We need a cover for the inner side of a walking robot's thigh, 80 a year. It hides a drive and a 6 mm cable and takes knocks, but no leg load. Measure from the hip centre: x outward, y fore and aft, z up.

It sits on the thigh beam's inner face, which lies at x = −11 down to z = −205 and then slopes to x = 2 at z = −390. The beam is 130 mm wide at z = −222 and 104 mm at z = −345. Above z = −222 it forks round the drive into two tines, which reach from y = ±62 to ±72 near the top. It has 3.4 mm through-holes at y = ±49, z = −250 and at y = ±43, z = −312, reached from the outer side by 6.5 mm counterbores that leave about 5 mm under the screw heads. The drive stands on the z axis, with a radius of 56 mm from z = −124 to −138 and 53 mm down to −190. The 56 mm part flares to y = ±62 at the beam's inner face. Below, a knee cover begins on a slant from x = −70, z = −340 to x = −5, z = −384, and the cable passes into it. Stay outboard of x = −84 so that the legs can pass.

The cover must clear a round drive at the top and follow a narrowing beam below. That calls for a curved shell, and 80 a year won't pay for a mould, so I sinter it in PA12 with a 2.5 mm wall.

Its section is a rounded half-box. It reaches x = −63, which clears the drive and stays well outboard of the limit. The half width falls from 66 mm at the top to 52 mm near the beam's waist, so the edges follow the beam. Both ends are open: the drive's mounting is above, and the cable leaves below.

The open edge is cut to the beam's own sloping face, so it sits flat without a spacer. The lower end follows the knee cover's slant with a gap of about 0.5 mm.

Four 10 mm bosses stand on the beam's holes and run out into the shell. Each has a 2.3 mm pilot, 14 mm deep, for a tapping screw from the beam's outer side. No screw head shows on the cover.

The part in build123d (millimetres):

```python
"""Thigh inner cover."""

import math
from bisect import bisect
from functools import cache
from itertools import accumulate
from types import SimpleNamespace
from build123d import *

HIP_X = 183
SHOULDER_X = 255
TAPPING_PILOT = 2.3
BOSS = 8
SEAM = 0.6


def every(step, first=0):
    return [first + k * step for k in range(round(360 / step))]


class Drive(SimpleNamespace):
    __hash__, __eq__ = object.__hash__, object.__eq__

    def __init__(self, **sizes):
        super().__init__(**sizes)
        self.z_ring = -self.lip - self.bearing[2]
        self.z_cap = self.z_ring - NOSE  # the ring gear's flange lies between the bearing cap and the housing
        self.z_flange = self.z_cap - self.flange
        self.stages, z = [], self.z_ring - self.carrier - self.thrust
        for face in self.faces:  # the planets of each stage, from the output back
            self.stages.append((z - face, z))
            z -= face + self.arm + 2 * self.thrust
        self.z_gears = self.stages[-1][0] - 2 * SHIELD
        self.z_sun = self.stages[-1][1]
        self.z_hub = self.z_gears - self.gap
        self.z_disc = self.z_hub - self.disc
        self.z_coil = self.z_disc - 1
        self.z_skirt = self.z_coil - self.overhang + 0.3
        self.z_stack = self.z_coil - self.overhang - self.stack
        self.z_bell = self.z_stack - self.overhang - self.gap
        self.z_board = self.z_bell - self.bell
        self.z_case = self.z_board + 2.5
        self.z_rear = -self.length + 1.5
        self.z_balls = self.z_skirt - 2 * self.balls[2]
        self.z_code = self.z_board - BOARD - CODE_GAP  # the face of the output's encoder ring
        self.z_tie = self.z_ring - min(self.keep + 2, self.carrier - 0.5) + self.keep_length  # under the heads of the two screws that tie carrier to flange
        self.journal = self.tube[0] + 8  # of the encoder hub, which runs in the rear bush
        self.ratio = self.first_stage * 5 ** (len(self.faces) - 1)
        self.sun = self.pitch / (self.first_stage - 1)
        self.land = self.rotor - 2 * BACK_IRON + self.press  # the magnet ring is pressed on it


BOARD = 1.6
SIGNAL_PINS = [(4.8, 1, 1.4, 0.8), (4.8, -1, 1.4, 0.8)]  # x, y, pad, hole
TRUNK_SOCKET = SimpleNamespace(name="Trunk", value="2 x 40 A and 2 signal", pins=[(-3, 0, 3.3, 2.3), (1, 0, 3.3, 2.3), *SIGNAL_PINS])  # mixed layout, power contacts at 4 mm
HEAVY_BOARD = SimpleNamespace(name="Heavy driver board", d=108, hole=15, circle=100, screw=2.5, angles=(30, 150, 210, 330), socket=19, kind=TRUNK_SOCKET, recess=46, lead=45, lead_hole=14)
LARGE_BOARD = SimpleNamespace(name="Driver board", d=64, hole=15, circle=56, screw=2.5, angles=(30, 150, 210, 330), socket=19, kind=TRUNK_SOCKET, recess=51, lead=28.4, lead_hole=6.5)
CODE_GAP = 1.3
SHIELD = 0.5  # the plate that shuts a reducer's grease off from the motor
NOSE = 1.5
BACK_IRON = 1.5
L = Drive(name="L", d=132, length=76, waist=(120.5, -24, -54), flutes=(), room=116, lip=2, spigot=108, window=108, bearing=(90, 106, 8), seal=101, rise=10,
          circle=124, screw=4, angles=every(30), grip=4, screw_length=25, dowel=4, dowel_at=75, case_dowel=24, keep=3, keeps=every(90, 15), cap_keeps=(45, 225), keep_length=14,
          head=96, pilot=60, hub=33, red=7, hollow=66, out_circle=78, out_screw=5, out_angles=every(30), out_grip=7.5, out_length=35, out_dowel_at=75, out_dowel=30, ties=(15, 195),
          ring=109, flange=2, pitch=102, faces=(9.5, 5), planets=3, carrier=8, arm=2, thrust=0.5, first_stage=5, gap=1, disc=1.5, vents=(72, 25), overhang=3.5, stack=12, bell=5,
          rotor=113, press=0.08, stator=103, air_gap=0.55, can=2, slots=36, poles=42, seat=46, balls=(20, 32, 7), ball_name="6804", stub=19, lobes=every(45), bore=15, tube=(14, 0.5), board=HEAVY_BOARD, code=(16, 29, 32), code_hub=5.5,
          rated=100, peak=320, speed=820, motor_peak=14, grams=dict(stator=400, rotor=170, ring=314, carrier=547, sun=14, bearing=120))
M = Drive(name="M", d=106, length=66, waist=None, flutes=every(22.5, 11.25), room=90, lip=2, spigot=86, window=78, bearing=(70, 90, 10), seal=81, rise=8,
          circle=98, screw=3, angles=[a + b for a in every(90) for b in (-22.5, 0, 22.5)], grip=3, screw_length=25, dowel=3, dowel_at=45, case_dowel=24, keep=3, keeps=every(90, 45), cap_keeps=(135, 315), keep_length=14,
          head=76, pilot=48, hub=22, red=5, hollow=50, out_circle=60, out_screw=4, out_angles=every(30, 15), out_grip=5, out_length=30, out_dowel_at=90, out_dowel=28, ties=(0, 180),
          ring=86, flange=2, pitch=80, faces=(6, 3.5), planets=3, carrier=6, arm=2, thrust=0.5, first_stage=4, gap=1, disc=1.5, vents=(56, 20), overhang=2.5, stack=10, bell=4.5,
          rotor=88, press=0.07, stator=80, air_gap=0.55, can=BACK_IRON, slots=36, poles=42, seat=46, balls=(20, 32, 7), ball_name="6804", stub=19, lobes=every(45), bore=15, tube=(14, 0.5), board=LARGE_BOARD, code=(16, 29, 32), code_hub=5.5,
          rated=45, peak=120, speed=570, motor_peak=6.5, grams=dict(stator=180, rotor=90, ring=180, carrier=227, sun=13, bearing=170))
S = Drive(name="S", d=80, length=62, waist=None, flutes=every(30, 15), room=66.5, lip=1.5, spigot=64, window=56, bearing=(50, 66, 8), seal=61, rise=7,
          circle=73, screw=3, angles=[a + b for a in every(90) for b in (30, 60)], grip=3, screw_length=20, dowel=3, dowel_at=90, case_dowel=20, keep=2.5, keeps=every(90), cap_keeps=(0, 180), keep_length=14,
          head=54, pilot=30, hub=18, red=0, hollow=33, out_circle=41, out_screw=3, out_angles=every(45, 22.5), out_grip=4, out_length=25, out_dowel_at=90, out_dowel=24, ties=(0, 180),
          ring=64, flange=1.5, pitch=58, faces=(5.5, 3), planets=3, carrier=5, arm=2, thrust=0.5, first_stage=4, gap=1, disc=1.5, vents=(39, 14), overhang=2, stack=12, bell=5,
          rotor=64, press=0.05, stator=58, air_gap=0.35, can=BACK_IRON, slots=24, poles=28, seat=34, balls=(15, 24, 5), ball_name="6802", stub=14.5, lobes=every(60), bore=11, tube=(10, 1), board=LARGE_BOARD, code=(12, 29, 32), code_hub=4.5,
          rated=20, peak=60, speed=570, motor_peak=3.3, grams=dict(stator=125, rotor=55, ring=105, carrier=104, sun=6, bearing=76))
PELVIS_X = 88
HIP = SimpleNamespace(roll=L, yaw=M, flange_x=PELVIS_X + L.rise - HIP_X, flange_t=12, tab_t=12, tab=45, tab_top=45, tab_screw=5, tab_screws=(-30, -10.5, 10.5, 30), tab_length=14,
                      heel=(6, 20), post_pin=(5, 24), post_pin_at=(38, 83), crank_holes=((4, 27, 57), (3, 12, 63)),  # the heel widens the flange's edge behind the roll plate
                      tab_in=3, tab_pin=(5, 12), tab_pins=(-39, 39), beam_pin=(6, 18), beam_pins=((6, -129), (6, -167)),  # dowels
                      front=46, plate_t=8, plate_r=70, crank_t=12, crank_r=46, crank_down=106, notch=(18.5, 70),
                      yaw_t=10, post_t=16, post_top=76, post_screw=5, post_screws=((26, 84), (38, 98)), post_length=25,
                      cap_t=6, cap_r=60, lug=(54, 62), lug_x=(-11, 23), lug_down=174, beam_screw=4, beam_screws=((-4, -133), (16, -133), (-4, -149), (16, -149)))
SIDE_X, SIDE_T = 101, 8
SHOULDER = SimpleNamespace(roll=M, yaw=S, flange_x=SIDE_X + SIDE_T - M.z_rear + M.rise - SHOULDER_X, flange_t=20, tab_t=10, tab=36, tab_top=42, tab_screw=4, tab_screws=(-21, 0, 21), tab_length=10,
                           heel=(0, 0), post_pin=(4, 20), post_pin_at=(31, 68), crank_holes=((3, 22, 52),),
                           tab_in=6.5, tab_pin=(4, 10), tab_pins=(-30, 30), beam_pin=(4, 12), beam_pins=((8.5, -109), (8.5, -129)),  # dowels
                           front=38, plate_t=6, plate_r=57, crank_t=10, crank_r=36, crank_down=87, notch=(15, 72),
                           yaw_t=8, post_t=12, post_top=62, post_screw=4, post_screws=((22, 68), (29, 80)), post_length=20,
                           cap_t=6, cap_r=45, lug=(41, 47), lug_x=(-7, 24), lug_down=133, beam_screw=3, beam_screws=((0, -113), (17, -113), (0, -126), (17, -126)))
for joint in (HIP, SHOULDER):
    joint.tab_x = joint.flange_x + joint.flange_t - joint.tab_t
    joint.crank_y = joint.front + joint.roll.rise
    joint.yaw_z = -joint.crank_down - joint.yaw_t - joint.yaw.rise
THIGH_TAPER, THIGH_THIN = (-205, -390), 2  # the inner face slopes between these heights, to this x
THIGH_INNER_SCREWS = [(-49, -250), (49, -250), (-43, -312), (43, -312)]
COVER_WALL = 2.5
PX = (1, 0, 0)
NX = (-1, 0, 0)
PY = (0, 1, 0)
PZ = (0, 0, 1)
NZ = (0, 0, -1)
CUT = Mode.SUBTRACT


def facing(origin, normal):
    return Plane(origin, x_dir=PY if normal[0] else PX, z_dir=normal)


def belt(circles):
    """The face inside a belt laid anticlockwise round circles (x, y, r); r < 0 is a hollow, no r a corner."""
    circles = [(*c, 0)[:3] for c in circles]
    ways = [math.atan2(b[1] - a[1], b[0] - a[0]) + math.asin((a[2] - b[2]) / math.dist(a[:2], b[:2])) for a, b in zip(circles, circles[1:] + circles[:1])]
    spot = lambda c, t: Vector(c[0] + c[2] * math.sin(t), c[1] - c[2] * math.cos(t))
    edges = []
    for k, c in enumerate(circles):
        turn = math.copysign((math.copysign(1, c[2]) * (ways[k] - ways[k - 1])) % math.tau, c[2])
        if c[2]:
            edges.append(Edge.make_three_point_arc(spot(c, ways[k - 1]), spot(c, ways[k - 1] + turn / 2), spot(c, ways[k])))
        edges.append(Edge.make_line(spot(c, ways[k]), spot(circles[(k + 1) % len(circles)], ways[k])))
    return Face(Wire(edges))


def prism(outline, axis, start, end):
    """An outline in (y, z), (x, z) or (x, y), drawn out along x, y or z."""
    plane = {"x": Plane.YZ.offset(start), "y": Plane.XZ.offset(-start), "z": Plane.XY.offset(start)}[axis]
    return Solid.extrude(plane * (outline if isinstance(outline, Face) else belt(outline)), Vector({"x": PX, "y": PY, "z": PZ}[axis]) * (end - start))


def rods(spots, axis, d, length):
    """Cylinders that start at the spots and run against the axis."""
    return [Solid.make_cylinder(d / 2, length, facing(Vector(p) - Vector(axis) * length, axis)) for p in spots]


def bosses(spots, axis, length, within):
    """Screw bosses that rise from a mounting face along the axis until they run into a shell."""
    for rod in rods(spots, tuple(-Vector(axis)), BOSS + 2, length):
        add(rod & within)


def pilots(spots, axis, depth):
    add(rods(spots, axis, TAPPING_PILOT, depth), mode=CUT)


def whole(part):
    return max(part.solids(), key=lambda solid: solid.volume)


def section(x, y0, y1, z0, z1, n, mid, side):
    """The outline across X at x: y0 to y1 wide at height mid, z0 to z1 high. n: 2 is an ellipse, 6 nearly square."""
    y, half, edges = (y0 + y1) / 2, (y1 - y0) / 2, []
    for high in [z1 - mid, z0 - mid] if not side else [(z1 if side > 0 else z0) - mid]:
        turns = [k * math.pi / 400 for k in range(401)]
        rise = [abs(math.sin(t)) ** (2 / n) if 0 < k < 400 else 0 for k, t in enumerate(turns)]
        fine = [Vector(x, y + half * math.copysign(abs(math.cos(t)) ** (2 / n), math.cos(t)), mid + high * r) for t, r in zip(turns, rise)]
        run = [0, *accumulate((b - a).length for a, b in zip(fine, fine[1:]))]
        spots = [(bisect(run, s := run[-1] * k / 14) - 1, s) for k in range(1, 14)]
        points = [fine[0], *(fine[i] + (fine[i + 1] - fine[i]) * ((s - run[i]) / (run[i + 1] - run[i])) for i, s in spots), fine[-1]]
        ways = [Vector(0, 0, way * high).normalized() * (run[-1] / 14) for way in (1, -1)]
        edges.append(Edge.make_spline(points, ways, parameters=list(range(15)), scale=False))
    return Wire(edges + [Edge.make_line((x, y0, mid), (x, y1, mid))] * bool(side))


def even(rows, count=20):
    """Rows at even steps, on curves that pass through the given ones and never overshoot them."""
    steps = [math.hypot(b[0] - a[0], max(abs(v - u) for u, v in zip(a[1:5], b[1:5]))) for a, b in zip(rows, rows[1:])]
    rates = [[(v - u) / h for u, v in zip(a, b)] for a, b, h in zip(rows, rows[1:], steps)]
    slopes = [rates[0], *([2 * p * q / (p + q) if p * q > 0 else 0 for p, q in zip(a, b)] for a, b in zip(rates, rates[1:])), rates[-1]]
    out = []
    for i in range(count):
        s, k = i * sum(steps) / (count - 1), 0
        while k < len(steps) - 1 and s > steps[k]:
            s, k = s - steps[k], k + 1
        t, h = s / steps[k], steps[k]
        out.append([(1 + 2 * t) * (1 - t) ** 2 * a + t * (1 - t) ** 2 * h * p + t * t * (3 - 2 * t) * b + t * t * (t - 1) * h * q for a, b, p, q in zip(rows[k], rows[k + 1], slopes[k], slopes[k + 1])])
    return out


def inset(rows, wall, signs, ends):
    """The rows of the room inside a wall. signs: the inward way of each column; ends: 1 where an end is shut, 0 where it is open."""
    out = []
    for k, row in enumerate(rows):
        a, b = rows[max(k - 1, 0)], rows[min(k + 1, len(rows) - 1)]
        slope = sum(s * (v - u) for s, u, v in zip(signs[:3], a[1:], b[1:])) / 3 / (b[0] - a[0])
        along, across = wall * slope / math.hypot(1, slope), wall / math.hypot(1, slope)
        out.append([row[0] - along, *(v + s * across for v, s in zip(row[1:], signs))])
    for k, way, shut in ((0, 1, ends[0]), (-1, -1, ends[1])):
        out[k][0] = rows[k][0] + way * (wall if shut else -1)
    return out


def skin(rows, at, wall=0, ends=(0, 0), side=0, count=20):
    """A smooth solid along X through rows (x, y0, y1, z0, z1, n, mid), or the room inside it; side gives what lies above or below mid."""
    if wall:
        rows = [(*r[:6], r[6] - side) for r in inset(rows, wall, (1, -1, 1, -1, 0, 0), ends)]
    return Solid.make_loft([at * section(*r, side) for r in even(rows, count)])


def half_skin(rows, at, wall=0, ends=(0, 0)):
    """A limb cover's body from rows (x, half width, height, n)."""
    return skin([(x, -w, w, -h, h, n, 0) for x, w, h, n in rows], at, wall, ends, 1)


def beam_wedge(j, taper, thin, gap=0):
    """A beam as seen from the front."""
    x0, x1 = j.lug_x
    return prism([(x0 - gap, 0), (x0 - gap, taper[0]), (thin - gap, taper[1]), (thin - gap, -600), (x1, -600), (x1, 0)], "y", -100, 100)


def inner_x(j, taper, thin, z):
    return j.lug_x[0] + (thin - j.lug_x[0]) * min(max((z - taper[0]) / (taper[1] - taper[0]), 0), 1)


def cover_spots(j, taper, thin, spots, inward=0):
    return [(inner_x(j, taper, thin, z) + inward, y, z) for y, z in spots]


def inboard(x):
    return Plane((x, 0, 0), x_dir=NZ, z_dir=NX)


def knee_shadow(grow):
    """All below the slanted line at which the knee pod meets the thigh cover."""
    return prism([(-100, -600), (20, -600), (20, -392 + grow), (-5, -384 + grow), (-70, -340 + grow), (-100, -340 + grow)], "y", -100, 100)


@cache
def make_thigh_inner_cover():
    rows, at = [(126, 66, 65, 2.8), (142, 66, 68, 2.8), (205, 61, 68, 2.8), (270, 56, 67, 3), (340, 52, 67, 3.2), (392, 53, 64, 3.4)], inboard(5)
    with BuildPart() as part:
        add(half_skin(rows, at))
        add(half_skin(rows, at, COVER_WALL), mode=CUT)
        spots = cover_spots(HIP, THIGH_TAPER, THIGH_THIN, THIGH_INNER_SCREWS, 1)
        bosses(spots, NX, 45, half_skin(rows, at, 1))
        pilots(spots, PX, 15)
        add([beam_wedge(HIP, THIGH_TAPER, THIGH_THIN), knee_shadow(SEAM)], mode=CUT)
    return whole(part.part)


result = make_thigh_inner_cover()
```
